At the left end of an engraver's gantry rail a toothed belt turns round an idler. Your part holds that idler and lets the belt be tightened. Take the idler's axis as datum, x toward the rail.

The rail is 20 mm square, its end is at x 13, and its top groove takes M5 slot nuts 10 mm long. The idler turns on an upright M5 screw, with the belt's middle 10 mm below the rail's top face. Each of the belt's two runs pulls with up to 40 N along x, 80 N together. A wheel of the laser carriage rolls along the same groove and comes to x 52, so keep short of that.

Someone with one hex key should be able to set the tension. The machine works indoors. Make 2,000 a year.

A plain strip on top of the rail does both jobs: it slides along the groove to tighten the belt, and two M5 screws clamp it there. No separate tensioner is needed.

I cut it by laser from 5 mm 5052 aluminium, 58 × 20 mm, the same width as the rail. It ends at x 51, 1 mm short of the carriage's wheel.

The belt pulls below the plate and bends the overhang: 80 N × 12.5 mm = 1,000 N·mm. At the idler's hole, the weakest section, (20 - 5.2) × 5² / 6 = 62 mm³ gives 16 MPa, far below what the sheet bears.

The clamp screws sit at x 24 and 42, so the two 10 mm nuts have 8 mm between them. Their holes are 5.5 mm. The idler's is drilled to 5.2 mm, so its screw stands with little play.

The model, in CadQuery:

```python
"""Idler plate. The origin is the idler's axis."""

import cadquery as cq

PLATE = 5
CLEAR_M5 = 5.5
AXLE_HOLE = 5.2
IDLER_PLATE, IDLER_END, IDLER_SCREWS = (58, 20), 7, (24, 42)

plate = (
    cq.Workplane("XY", origin=(-IDLER_END, 0, 0))
    .box(IDLER_PLATE[0], IDLER_PLATE[1], PLATE, centered=(False, True, False))
    .edges("|Z and <X")
    .fillet(3)
    .edges("|Z and >X")
    .fillet(1)
    .faces(">Z")
    .workplane(origin=(0, 0, 0))
    .pushPoints([(x, 0) for x in IDLER_SCREWS])
    .hole(CLEAR_M5)
    .faces(">Z")
    .workplane(origin=(0, 0, 0))
    .hole(AXLE_HOLE)
)

result = plate
```
